Beside each suction slot of a pool robot a row of soft nylon bristles loosens dirt, and this piece holds the row. It sits in a pocket 92.3 × 12.3 mm at its mouth and 11 mm deep, with 1° draft, whose mouth is 10 mm above the pool floor; two thread-forming screws of 2.9 × 9.5 mm come down through the pocket's roof, which is 2.8 mm thick, 54.6 mm apart on its centreline. Each bristle tuft is stapled into a 2.2 mm hole and fans out to 4.8 mm at the floor, and the row must leave no bare gaps. The bristles press with about half a newton, always wet; 100,000 pieces a year.

Staples driven into a moulded strip need a tough plastic that does not split, and polypropylene also stands pool water. The strip fills its pocket at 92 × 12 × 11 mm with matching 1° sides.

Tufts that fan to 4.8 mm touch when they stand 4.2 mm apart, so 21 of them make a closed row 84 mm between end centres. Their holes are 2.4 mm deep in a 3.4 mm floor, which leaves 1 mm under each.

A solid block would sink and warp, so the back is hollow with walls of about 1.7 mm. Two 6 mm bosses rise to the pocket's roof for the screws, and their pilot holes stop at the floor, clear of the tufts. Pins in the mould form the tuft holes, so nothing is drilled.

CAD program (CadQuery, mm):

```python
"""Brush strip. z = 0 is its underside, at the pocket's mouth and 10 mm above the pool floor; +z points up into the pocket."""

import math
import cadquery as cq

DRAFT, LEAST_DRAFT = 1, 0.6
BOSS_D = 6.5
PILOT_D = 2.3
BRUSH_L = 92
BRUSH_W = 12
BRUSH_H, BRUSH_FLOOR, BRUSH_SCREW_PITCH = 11, 3.4, 54.6
TUFTS = 21
TUFT_PITCH = 4.2
TUFT_D = 2.2
TUFT_DEPTH = 2.4


def tan(degrees):
    return math.tan(math.radians(degrees))


def post(z0, z1, d, draft=DRAFT):
    """A round boss or core pin, d across at z0, that narrows toward z1."""
    height = abs(z1 - z0)
    cone = cq.Solid.makeCone(
        d / 2, d / 2 - height * tan(draft), height, cq.Vector(0, 0, z0), cq.Vector(0, 0, z1 - z0)
    )
    return cq.Workplane(obj=cone)


def pilot(z0, z1, d=PILOT_D):
    """A cored hole with a lead-in at z0. It has draft, and is d across halfway down."""
    hole = post(z0, z1, d + abs(z1 - z0) * tan(LEAST_DRAFT), LEAST_DRAFT)
    return hole.union(post(z0, z0 + math.copysign(0.5, z1 - z0), d + 0.7, 45))


def outline(grow):
    """The strip's outline, a rectangle with round corners, offset by grow."""
    return cq.Sketch().rect(BRUSH_W + 2 * grow, BRUSH_L + 2 * grow).vertices().fillet(2 + grow).reset()


def drafted(z0, z1, draft=DRAFT, offset=0):
    """A prism of outline(offset) at z0, whose sides lean in toward z1."""
    start = outline(offset).moved(cq.Location(cq.Vector(0, 0, z0)))
    end = outline(offset - abs(z1 - z0) * tan(draft)).moved(cq.Location(cq.Vector(0, 0, z1)))
    return cq.Workplane("XY").placeSketch(start, end).loft(ruled=True)


strip = drafted(0, BRUSH_H).cut(drafted(BRUSH_H, BRUSH_FLOOR, DRAFT, -1.7))

for y in (-BRUSH_SCREW_PITCH / 2, BRUSH_SCREW_PITCH / 2):
    strip = strip.union(post(BRUSH_FLOOR, BRUSH_H, BOSS_D - 0.5).translate((0, y, 0)))
    strip = strip.cut(pilot(BRUSH_H, BRUSH_FLOOR).translate((0, y, 0)))

tufts = cq.Workplane("XY").rarray(1, TUFT_PITCH, 1, TUFTS).circle(TUFT_D / 2).extrude(TUFT_DEPTH)

result = strip.cut(tufts)
```
